- Carries two swinging blades on the shaft of a small drone's rotor, at 6,600 rpm. Make 800,000 a year.
- Datum: rotor axis, at mid-height of the blades' eyes.
- Shaft: 1.46 mm across, ends at z 1.2. Over its top 5 mm it has a flat 0.55 mm from the axis, and at z ±0.5 a notch whose floor is 0.3 mm from the axis.
- Blades: eyes 6.2 mm across and 2.25 mm thick with a 3.2 mm bore, centred 6.2 mm from the axis on both sides. Their necks are 5.0 mm wide. Each must swing 105° both ways and stop there.
- A cap, 2.1 mm thick, closes the rotor from z 1.25 upward. It has two holes for 1.4 mm screws over the blade eyes; the screws reach z -1.8.
- Upper bearing's face at z -5.0. A push from above must end on it after 0.1 mm.
- Each blade pulls outward with 7 N; the torque is 4.3 N mm.

Blades, shaft and cap all meet here, so plate, posts and centre block are one piece. I injection-mould it in PA6, which is tough around thread-forming screws and in crashes.

The plate is 19.2 x 6.8 x 1.2 mm. Two 3.0 mm posts stand on it and give each eye 0.2 mm of play. The cap rests on posts and block, 2.5 mm above the plate, so the eyes keep 0.25 mm of room. Even without the cap's help, a post bends at only 7 N x 1.25 mm / 2.6 mm³ = 3.4 MPa. Bosses under the plate give the screw holes their depth.

The centre block is 5.5 x 6.4 mm. Its corners meet the blade necks at 105°.

A D-shaped bore takes the torque on the shaft's flat. A cross hole of 0.95 mm takes a 1.2 mm set screw, whose point stands in the notch; it needs the mould's one slide. A neck reaches down to z -4.9, 0.1 mm above the bearing.

CAD program (CadQuery, mm):

```python
"""Hub."""

import math
import cadquery as cq

RIB_DRAFT = 0.75
PILOT_D = 1.1
BLADE_SWING = 105
POD_TOP = 15.3
ROTOR_END_PLAY = 0.1
SHAFT_D = 1.46
SHAFT_Z = 2.0
SHAFT_L = 19.5
FLAT_X = 0.55
FLAT_L = 5.0
NOTCH_X = 0.3
EYE_HEIGHT, BLADE_PIN_X, HUB_R = 20.3, 6.2, 3.4
NECK_HALF = 2.5
HUB_GAP = 2.5
HUB_PLATE_T = 1.2
POST_D = 3.0
HUB_BOSS_D, HUB_BOSS_Z, HUB_NECK_Z = 4.0, -3.8, POD_TOP + ROTOR_END_PLAY - EYE_HEIGHT
SET_SCREW_L = 3
SET_PILOT_D = 0.95


def pair(x, y, *rest):
    """A place and its mirror image at -x."""
    return [(x, y, *rest), (-x, y, *rest)]


def pilot(mouth, depth):
    """The hole for a thread-forming screw, with its lead-in; a negative depth runs downward."""
    way, r = math.copysign(1, depth), PILOT_D / 2
    return (
        cq.Workplane("XZ")
        .polyline([(0, mouth), (r + 0.15, mouth), (r, mouth + 0.2 * way), (r, mouth + depth), (0, mouth + depth)])
        .close()
        .revolve(360, (0, 0, 0), (0, 1, 0))
    )


low, top = -HUB_GAP / 2 - HUB_PLATE_T, HUB_GAP / 2
side = SET_SCREW_L + NOTCH_X - 0.1
swing = math.radians(BLADE_SWING)
end = BLADE_PIN_X - (NECK_HALF + 0.02 - side * math.cos(swing)) / math.sin(swing)  # its corners stop the blades' necks
shaft_end = SHAFT_Z + SHAFT_L - EYE_HEIGHT

plate = (
    cq.Workplane("XY", origin=(0, 0, low))
    .slot2D(2 * BLADE_PIN_X + 2 * HUB_R, 2 * HUB_R)
    .extrude(HUB_PLATE_T)
)
block = cq.Workplane("XY").box(2 * end, 2 * side, 2 * top)
neck = (
    cq.Workplane("XY", origin=(0, 0, HUB_NECK_Z))
    .circle(3.6 / 2)
    .extrude(low - HUB_NECK_Z, taper=-RIB_DRAFT)
)
hub = plate.union(block).union(neck)

boss = (
    cq.Workplane("XY", origin=(0, 0, HUB_BOSS_Z))
    .circle(HUB_BOSS_D / 2)
    .extrude(low - HUB_BOSS_Z)
    .faces("<Z")
    .edges()
    .chamfer(0.5)
)
post = (
    cq.Workplane("XY", origin=(0, 0, -top))
    .circle(POST_D / 2)
    .extrude(2 * top)
    .faces(">Z")
    .edges()
    .chamfer(0.3)
)
for place in pair(BLADE_PIN_X, 0, 0):
    hub = hub.union(boss.translate(place)).union(post.translate(place))
    hub = hub.cut(pilot(top, -3.8).translate(place))

# The hole for the shaft's flat
flat = (
    cq.Workplane("XY")
    .box(2, 1 - FLAT_X - 0.02, top - shaft_end + FLAT_L, centered=(True, False, False))
    .translate((0, -1, shaft_end - FLAT_L))
)
shaft_hole = (
    cq.Workplane("XY", origin=(0, 0, HUB_NECK_Z))
    .circle((SHAFT_D + 0.04) / 2)
    .extrude(top - HUB_NECK_Z)
    .cut(flat)
)
set_screw_hole = (
    cq.Workplane("XZ", origin=(0, -FLAT_X, 0))
    .circle(SET_PILOT_D / 2)
    .extrude(side - FLAT_X)
)

result = hub.cut(shaft_hole).cut(set_screw_hole)
```
